Each wheel of our omnidirectional robot has eight free rollers, and this is the body inside one of them. We build 640 a year.

A polyurethane tread is moulded on it. The tread's outside is a barrel 100 mm long, 43 mm in diameter at the middle and 29 mm at the ends, and it should be at least 3.5 mm thick everywhere. Inside, the roller turns on a fixed hardened sleeve of 11.97 mm, with a drawn-cup needle bearing 12 x 16 x 10 near each end. Bronze thrust washers, 12.2 x 18 x 2, must stay captive in the ends and stand proud of them by about 1 mm.

When the wheel runs on a roller's end, one bearing carries 3.3 kN alone. Floors are indoor and dry, with some dust.

The drawn-cup bearings need a stiff, round seat, or their thin shells take the shape of whatever holds them. That rules out a soft core. I turn it from C45.

The outside is a barrel like the tread, 30 mm at the middle and 21 mm at the ends over 100 mm. The tread is then 6.5 mm thick at the middle and about 4 mm at the ends.

Each end is bored in two steps. The first, 17.94 mm wide and 1 mm deep, grips the 18 mm washer by 0.06 mm and leaves half of its 2 mm standing out. Behind it lies the bearing seat of 15.99 mm, 10.5 mm long for a 10 mm bearing. At least 2.7 mm of steel surrounds the bearing, and about 1.5 mm the washer, which carries only end thrust.

Between the seats a plain 13 mm bore clears the sleeve by 0.5 mm all round. Small lead-ins guide the pressed parts.

The model, in CadQuery:

```python
"""Roller core."""

import cadquery as cq

PRESS = 0.01  # the mean interference of a needle bearing in its N7 bore
RING_PRESS = 0.06  # the interference of a plain ring in its seat
LEAD = 0.3  # lead-in chamfer of the seats. Other cut edges that a hand meets are broken 0.3 at the bench, and drawn square
ROLLER_HALF = 50
CORE_R, CORE_END_R, CORE_BORE = 15, 10.5, 13  # under a tread of Shore 55 D
NEEDLES, ROLLER_SEAT = (12, 16, 10), 11.5  # HK1210, 6.2 kN static: near a roller's end one bears the wheel's 3.3 kN alone
THRUST_WASHER = (12.2, 18, 2)
THRUST_SEAT = 1


def seat(d, depth, z):
    """A bore with a lead-in, sunk from the height z."""
    return (
        cq.Workplane("XZ", origin=(0, 0, z))
        .polyline([(0, 0), (d / 2 + LEAD, 0), (d / 2, -LEAD), (d / 2, -depth), (0, -depth)])
        .close()
        .revolve(360, (0, 0), (0, 1))
    )


def barrel(r, end_r):
    return (
        cq.Workplane("XZ")
        .moveTo(end_r, -ROLLER_HALF)
        .threePointArc((r, 0), (end_r, ROLLER_HALF))
        .lineTo(0, ROLLER_HALF)
        .lineTo(0, -ROLLER_HALF)
        .close()
        .revolve(360, (0, 0), (0, 1))
    )


bore = cq.Workplane("XY").circle(CORE_BORE / 2).extrude(ROLLER_HALF, both=True)
core = barrel(CORE_R, CORE_END_R).cut(bore)
for tool in (
    seat(THRUST_WASHER[1] - RING_PRESS, THRUST_SEAT, ROLLER_HALF),
    seat(NEEDLES[1] - PRESS, ROLLER_SEAT - THRUST_SEAT, ROLLER_HALF - THRUST_SEAT),
):
    core = core.cut(tool).cut(tool.mirror("XY"))

result = core
```
